The folding side of a pair of glasses turns on a fixed knuckle, hidden behind the frame's end piece. This is that knuckle.

- The end piece is hard stainless strip, 0.7 mm thick and at least 5 mm high. Its outer face must stay clean, and its temper should be kept.
- Taking the end piece's inner face and rear edge as datums, the pivot is 1.8 mm inboard and 1.8 mm forward.
- The moving fork has a slot 1.25 mm high, closed 1.8 mm behind the pivot. A screw with a 1.4 mm shank passes through.
- The fork is clamped on the knuckle, and the friction must hold the side at any angle for years.
- When the side is spread, the screw pulls rearward with 105 N.
- One design should serve left and right: 12,000 a year.

Friction needs hard, smooth, parallel faces. Rolled 301 spring strip has them already, so the leaf is blanked from 1.2 mm strip and its rolled surfaces become the friction faces. In the 1.25 mm slot, 0.05 mm is left for the screw to close.

The eye is 3 mm across, which leaves 0.3 mm to the end of the slot. Its 1.45 mm bore is drilled in a jig, for a truer hole than a punch gives. The metal beside the bore carries 105 / (2 × 0.775 × 1.2) = 56 MPa.

The pull acts 1.8 mm off the end piece and tries to peel the leaf away, so the foot is 4.4 mm long and runs forward past the eye. It is laser welded to the inner face, which needs no hole and heats little of the strip.

The leaf is flat and the same from both faces, so turning it over makes the other hand.

The model, in CadQuery:

```python
"""Front hinge. The middle knuckle, on a foot that is welded inside the end piece."""

import math

import cadquery as cq

PLATE_T = 0.7  # hard-rolled strip, which springs with the temples
BLOCK_W = 3
KNUCKLE_D = 3
KNUCKLE_GAP = 0.3
PIVOT_D = 1.45
LEAF_T = 1.2
LEAF_L = 4.4
INSIDE = BLOCK_W / 2 - PLATE_T  # inner face of the end piece
PIVOT = cq.Vector(INSIDE - KNUCKLE_GAP - KNUCKLE_D / 2, -KNUCKLE_GAP - KNUCKLE_D / 2)


def on_knuckle(angle):
    """Point on the rim of the knuckle, angle in radians."""
    return (
        PIVOT.x + KNUCKLE_D / 2 * math.cos(angle),
        PIVOT.y + KNUCKLE_D / 2 * math.sin(angle),
    )


top = PIVOT.y + KNUCKLE_D / 2
heel = cq.Vector(INSIDE - LEAF_T, top - LEAF_L)

# The back of the leaf runs from the heel, tangent to the knuckle
reach = heel - PIVOT
tangent = (
    2 * math.pi
    + math.atan2(reach.y, reach.x)
    - math.acos(KNUCKLE_D / 2 / reach.Length)
)

leaf = (
    cq.Workplane("XY", origin=(0, 0, -LEAF_T / 2))
    .moveTo(PIVOT.x, top)
    .lineTo(heel.x, top)
    .lineTo(INSIDE, top)
    .lineTo(INSIDE, heel.y)
    .lineTo(heel.x, heel.y)
    .lineTo(*on_knuckle(tangent))
    .threePointArc(on_knuckle((tangent + math.pi / 2) / 2), (PIVOT.x, top))
    .close()
    .moveTo(PIVOT.x, PIVOT.y)
    .circle(PIVOT_D / 2)
    .extrude(LEAF_T, clean=False)
)

result = leaf
```
